- Removable upper cover on the front of a tow tractor's column, and also the upper part of the rider's backrest.
- Datum: column centreline, height above the floor.
- It lies on the column's front face, over an opening 740 mm wide that ends at height 1,205. M5 threads are at ±388 mm, heights 1,060 and 1,205.
- A second cover below it ends at 1,039.
- The opening has no crossbar where the two covers meet.
- Cables run 28 mm behind the cover's front face.
- A rider's back presses with 200 N over a width of 400 mm, also right at the lower edge.
- Technicians take it off by hand to reach plugs.
- 120 a year.

A plain sheet would give way at its lower edge, which has nothing behind it. I therefore fold that edge 20 mm into the column. On 1.9 mm aluminium this raises the second moment of area from about 105 to 4,200 mm⁴.

The rider's 200 N bends it by 200 × (740 / 4 − 400 / 8) = 27 Nm. With the hand slot taken out the section modulus is about 227 mm³, so the stress is 119 MPa, against a yield of some 190 for 5052-H32. The fold stops 8 mm short of the cables. It is 728 mm long, so it enters the opening with 6 mm free at each end, and round reliefs keep its ends from tearing.

The sheet is 810 mm wide and runs from 1,041 to 1,225 mm, leaving a 2 mm seam to the lower cover. A slot of 130 × 38 mm takes a hand. The piece is laser-cut and needs just one bend.

The part in OpenSCAD (millimetres):

```openscad
/* Column door. */

$fn = 96;

THIN = 1.9;
BEND_R = 2;
CLEAR = 5.5;
GRIP_SLOT = [130, 38];
DOOR_Y = 405;
DOOR_Z = [1041, 1225];
OPENING_Y = DOOR_Y - 35;
// the rider leans on door and cover, whose edges fold into the opening at their seam
DOOR_FLANGE = 20;
DOOR_FLANGE_Y = OPENING_Y - 6;
DOOR_RELIEF = 2;
DOOR_SCREWS = [for (y = [-388, 388], z = [1060, 1205]) [y, z]];
eps = 0.01;

root = DOOR_Z[0] + BEND_R + THIN + 1;

// Drawn in y and z; depths go toward +x.
module end(depth) {
    rotate([90, 0, 90]) linear_extrude(depth) children();
}

module rectangle(u0, u1, v0, v1, radius) {
    offset(r = radius)
        translate([u0 + radius, v0 + radius])
            square([u1 - u0 - 2 * radius, v1 - v0 - 2 * radius]);
}

function arc(centre, radius, from, to, steps = 24) =
    [for (k = [0 : steps])
        let (angle = from + (to - from) * k / steps)
        centre + radius * [cos(angle), sin(angle)]];

// The section of the bent edge, in x and z.
module folded() {
    centre = [-BEND_R, DOOR_Z[0] + THIN + BEND_R];
    polygon(concat(
        [[THIN - DOOR_FLANGE, DOOR_Z[0]]],
        arc(centre, BEND_R + THIN, -90, 0),
        [[THIN, root + eps], [0, root + eps]],
        arc(centre, BEND_R, 0, -90),
        [[THIN - DOOR_FLANGE, DOOR_Z[0] + THIN]]
    ));
}

// Makes room for the folded edge, with a relief at each end.
module seam_relief() {
    width = 2 * (DOOR_FLANGE_Y + DOOR_RELIEF);
    translate([-width / 2, DOOR_Z[0] - eps])
        square([width, root - DOOR_Z[0] + eps]);
    for (side = [-1, 1])
        translate([side * (DOOR_FLANGE_Y + DOOR_RELIEF / 2), root])
            circle(d = DOOR_RELIEF);
}

// Folds the sheet's lower edge into the column, between two reliefs.
module seam_flange() {
    rotate([90, 0, 0])
        linear_extrude(2 * DOOR_FLANGE_Y, center = true)
            folded();
}

union() {
    end(THIN) difference() {
        rectangle(-DOOR_Y, DOOR_Y, DOOR_Z[0], DOOR_Z[1], 5);
        seam_relief();
        rectangle(-GRIP_SLOT[0] / 2, GRIP_SLOT[0] / 2, 1150, 1150 + GRIP_SLOT[1], 10);
        for (screw = DOOR_SCREWS)
            translate(screw) circle(d = CLEAR);
    }
    seam_flange();
}
```
